- Closes one end of the filter bag in a pool robot. The bag hangs over a floor tray and rises on both sides of a motor box.
- x from the robot's middle, heights from the floor; the end stands upright, 152 mm from the robot's centre.
- Mouth: a straight lower edge at height 29, x ±111.5, sewn to an elastic hem.
- Long edges: sewn to one strip of cloth that runs over the top.
- Inside the bag, two wire hoops at x ±94 hold it up to height 117.
- Keep clear: motor box above height 55.5; its shelves, x 59 to 72, above 58; walls at x ±117; a float above 122, and its legs, out to x ±67, above 84.
- Stops 50 micron dirt, passes water, and stands 0.05 bar when clogged.
- Washed by hand; 40,000 a year.

The end sets the bag's form, so its outline uses the free room: two lobes that rise to height 118 beside the motor box, joined by a low part at height 50 beneath it. That leaves 5.5 mm under the box and as much to the walls, so the bag has some room to swell. Beside the shelves it has only about 2 mm and may touch them.

It is polyester felt, 1 mm thick. The felt filters through its depth, and its cut edges don't fray when sewn. About 95 cm² is extra filter area. Clogged at 0.05 bar it carries 0.005 x 9,500 = 47.5 N, spread along the whole seam.

The lobes' upper corners have 16 mm radii and the inner ones 10 mm. The strip of cloth can be sewn round these without pleats, and dirt shakes out of them more easily than out of sharp corners.

The outline is the same left and right, so one steel-rule die cuts both ends. The seams' allowance has to be added to it.

CAD program (build123d, mm):

```python
"""Bag end, lying flat: x from the robot's middle, y is the height from the floor, and z = 0 is the face toward the bag's inside."""

from functools import cache
from math import atan2, cos, tan
from build123d import *

LID_TOP = 28
CLOTH = 1.0
BAG_X = 111.5
BAG_LOW = LID_TOP + CLOTH
BAG = [(BAG_X, 118, 16), (76, 118, 16), (74, 50, 10)]  # x, height and corner radius, of one lobe


def outline(corners, inset=0.0):
    """A closed wire through corners (x, y) or (x, y, radius), anticlockwise, moved inward by inset."""
    points, turns = [Vector(c[0], c[1]) for c in corners], []
    for k, corner in enumerate(corners):
        before, after = (points[k] - points[k - 1]).normalized(), (points[(k + 1) % len(points)] - points[k]).normalized()
        turn = atan2(before.cross(after).Z, before.dot(after))
        left = Vector(-before.Y - after.Y, before.X + after.X).normalized()
        point, side = points[k] + left * (inset / cos(turn / 2)), 1 if turn > 0 else -1
        if len(corner) > 2 and corner[2]:
            radius = max(corner[2] - side * inset, 0.3)
            run = radius * tan(abs(turn) / 2)
            turns.append((point - before * run, point + left * (side * radius * (1 / cos(turn / 2) - 1)), point + after * run))
        else:
            turns.append((point,))
    edges = []
    for here, there in zip(turns, turns[1:] + turns[:1]):
        edges += [Edge.make_three_point_arc(*here)] if len(here) > 1 else []
        edges.append(Edge.make_line(here[-1], there[0]))
    return Wire(edges)


def mirrored(half):
    """The corners of an outline that is symmetric about x = 0, from those of its right half."""
    return [*half, *((-c[0], *c[1:]) for c in reversed(half) if c[0])]


def bag_outline(inset=0.0):
    """The bag rises on each side of the motor box."""
    return outline(mirrored([(BAG_X, BAG_LOW - inset), *BAG]), inset)


@cache
def make_bag_end():
    with BuildPart() as end:
        extrude(Face(bag_outline()), amount=CLOTH, dir=(0, 0, 1))
    return end.part


result = make_bag_end()
```
